Behind the 15 mm heel plate of a pallet truck's fork frame, the outer side of each fork needs backing: it pulls the plate forward with 13.5 kN at x = 270 from the truck's centreline and z = 49 above the floor. The load should go up to a cross beam whose underside is at z = 152, and out to a side cheek whose inner face is at x = 323. A push rod's opening ends at x = 245, the heel plate's lower edge runs at z = 25 as far as x = 297 and then rises to 45 at the cheek, and each of the 200 trucks a year has one such place on either side.

Treated as a strip held only at the beam, the plate here sees 13.5 kN × 103 mm = 1.39 kNm. It is 78 mm wide, so at 15 mm its modulus is 2,925 mm³ and the stress 475 MPa, too much even for S355. A second layer of 12 mm makes 27 mm and 9,477 mm³, which brings it to 147 MPa if the welded edges make both layers work together. The cheek takes some of the load as well.

So the doubler is a flat laser-cut piece of 12 mm S355. It fills the space from the rod's opening to the cheek and from the plate's lower edge to the beam, and can be welded to cheek and beam. Its lower corner follows the plate's slope. It is plain on both faces, so one cut shape serves both sides, turned round.

The part in CadQuery (millimetres):

```python
"""Outer doubler. Backs a fork's outer wall, as far as the cheek"""

import cadquery as cq

HALF = 333  # half the body's width
FORK_W = 150
FORK_SPAN = 570
FORK_TOP = 85
FORK_H = 60
FORK_X, FORK_LOW = (FORK_SPAN - FORK_W) / 2, FORK_TOP - FORK_H
CHEEK_T = 10
CHEEK_LOW = 45
CHEEK_X = HALF - CHEEK_T
ROD_WAY = 70
DOUBLER_T = 12
HEEL_Z = 152

HEEL_FOOT = FORK_SPAN / 2 + 12

x = FORK_X + ROD_WAY / 2
result = (
    cq.Workplane("XZ")
    .polyline([(x, FORK_LOW), (HEEL_FOOT, FORK_LOW), (CHEEK_X, CHEEK_LOW), (CHEEK_X, HEEL_Z), (x, HEEL_Z)])
    .close()
    .extrude(DOUBLER_T / 2, both=True)
)
```
